A high-vacuum pump hands its gas to a backing line with a KF25 flange, and this part joins that line to the aluminium base. From a 36 mm spot face on the base, an M24 × 1.5 thread runs 19 mm inward, with an 18 mm gas duct beyond it, and an O-ring of 25 mm bore and 2 mm cord lies in a 30 mm recess, 1.5 mm deep, in the face. The hinged KF25 clamp needs 35 mm all round the axis, where the pump's shroud hangs 37.5 mm above; the joint sees vacuum inside and room air outside, is clamped and released repeatedly, and is needed 1,500 times a year.

One end follows the KF25 standard and the other screws into the base, so the stub is turned in one piece and then given two spanner flats.

- **KF25 end:** 40 mm across, with a 3 mm rim, a 15° back for the clamp and a 26.2 mm recess, 2.5 mm deep, for the centring ring.
- **Collar:** 35 mm across, it covers the 30 mm O-ring recess and stops metal to metal on the base, which fixes the ring's squeeze at a quarter. Flats 32 mm apart take the spanner.
- **Length:** the flange face stands 29 mm out. That leaves 18 mm of 25 mm tube between collar and taper, for the clamp.
- **Bore:** 19 mm, so the 18 mm duct stays the narrowest place. The wall at the thread relief is then 1.45 mm, and a wider bore would thin it further.
- **Thread:** 16 mm long, it cannot bottom in the 19 mm hole.

304 stainless resists dents on the sealing face and taper better than aluminium, and needs no coating in vacuum.

The model, in OpenSCAD:

```openscad
// Outlet stub.

$fn = 96;

PITCH = 1.5;
OUTLET_BORE = 19;
KF_R = 20;
KF_RIM = 3;
KF_RECESS_R = 13.1;
KF_RECESS = 2.5;
KF_TAPER = 15;
STUB_L = 29;
STUB_THREAD = 24;
STUB_THREAD_L = 16;
STUB_TUBE_R = 12.5;
STUB_COLLAR_R = 17.5;
STUB_COLLAR_T = 6;
STUB_FLATS = 32;
eps = 0.01;

function thread_root(d) = d / 2 - 0.7 * PITCH;

// A male thread below z = 0, with a chamfer at its tip and a relief under the shoulder.
function threaded_end(d, length) =
    let (root = thread_root(d), relief = 2 * PITCH)
    [[d / 2 - 1, -length], [d / 2, 1 - length], [d / 2, -relief], [root, -relief], [root, 0]];

KF_BACK = [
    [STUB_TUBE_R, STUB_L - KF_RIM - (KF_R - STUB_TUBE_R) * tan(KF_TAPER)],
    [KF_R, STUB_L - KF_RIM],
    [KF_R, STUB_L]
];
KF_BORE = [
    [KF_RECESS_R, STUB_L],
    [KF_RECESS_R, STUB_L - KF_RECESS],
    [OUTLET_BORE / 2, STUB_L - KF_RECESS],
    [OUTLET_BORE / 2, -STUB_THREAD_L]
];

module stub() {
    difference() {
        rotate_extrude()
            polygon(concat(
                threaded_end(STUB_THREAD, STUB_THREAD_L),
                [[STUB_COLLAR_R, 0], [STUB_COLLAR_R, STUB_COLLAR_T], [STUB_TUBE_R, STUB_COLLAR_T]],
                KF_BACK,
                KF_BORE
            ));
        for (side = [-1, 1])
            translate([side * (STUB_FLATS + 4) / 2, 0, STUB_COLLAR_T / 2])
                cube([4, STUB_FLATS, STUB_COLLAR_T + 2 * eps], center = true);
    }
}

stub();
```
